- Two of these, stacked, give a toy's flywheel most of its inertia: at least 2.2e-5 kg m2 each, at up to 6,000 rpm.
- They lie in a plastic tray, in a height of 4 mm for the pair. The tray's wall is 38 mm from the axis.
- Six round keys, 2.6 mm across, stand at radius 33, 60 degrees apart. Ribs 1.1 mm thick run inward from them. The keys yield by 0.1 mm and must centre the ring even if the tray shrinks.
- Three screw cups reach out to radius 31.
- A narrow rib below and another above clamp the pair at radius 35.8.
- The flywheel is not balanced after assembly.
- 400,000 a year, indoors.

Inertia grows with density and with radius squared, so this is steel, pushed as far out as the tray allows. At 75.6 mm outside it clears the wall by 0.2 mm, and at 62.6 mm inside it clears the screw cups by 0.3 mm. At 2 mm thick it weighs 21 g: 0.021 x (0.0378² + 0.0313²)/2 = 2.5e-5 kg m2. The same ring in ABS would give about a seventh of that.

Six radial slots, 2.5 mm wide, squeeze the keys by 0.1 mm sideways. They run on 0.5 mm past the keys, so a shrunken tray moves its keys along the slots and the ring stays central.

It is blanked from DC01 strip in a compound die, which cuts bore and rim in one stroke and so keeps them concentric, then zinc plated against rust. Strip is slightly wedge-shaped; laying the second ring half a turn from the first cancels that, but only if one can see how each lay in the strip. The six slots are alike and don't show it. Each 0.01 mm of wedge across a ring moves its centre of mass by 0.04 mm, and two rings that happen to lie alike then pull with 0.042 x 0.00004 x 628² = 0.7 N at 6,000 rpm. So the die also cuts a notch of 1 mm radius in the bore, midway between two slots and always toward the same edge of the strip. The two rings, from one coil, go in with their notches opposite each other. Each notch takes out 0.025 g, which pulls about as much as 0.01 mm of wedge, and this cancels too.

CAD program (CadQuery, mm):

```python
"""Weight ring."""

import math
import cadquery as cq

ring_od = 75.6
ring_id = 62.6
ring_t = 2
keys, key_r, key_w, key_play = 6, 33, 2.5, 0.5  # the rings' radial slots, and how far these run on behind the tray's keys
notch_r = 1  # of the mark in the bore, always toward the same edge of the strip

# Steel ring with a radial slot for each of the tray's keys. The two lie half a turn apart, their notches opposite each other, so that the strip's wedge cancels
slots = (
    cq.Workplane("XY")
    .polarArray(key_r + key_play - key_w, 180 / keys, 360, keys)
    .slot2D(3 * key_w, key_w)
    .extrude(ring_t)
)
ring = (
    cq.Workplane("XY")
    .circle(ring_od / 2)
    .circle(ring_id / 2)
    .extrude(ring_t)
    .cut(slots)
    .edges("|Z")
    .filter(lambda e: abs(math.hypot(e.Center().x, e.Center().y) - ring_id / 2) < 0.01)
    .fillet(1)
)

# The notch, midway between two slots
notch = cq.Workplane("XY").center(-ring_id / 2, 0).circle(notch_r).extrude(ring_t)

result = ring.cut(notch)
```
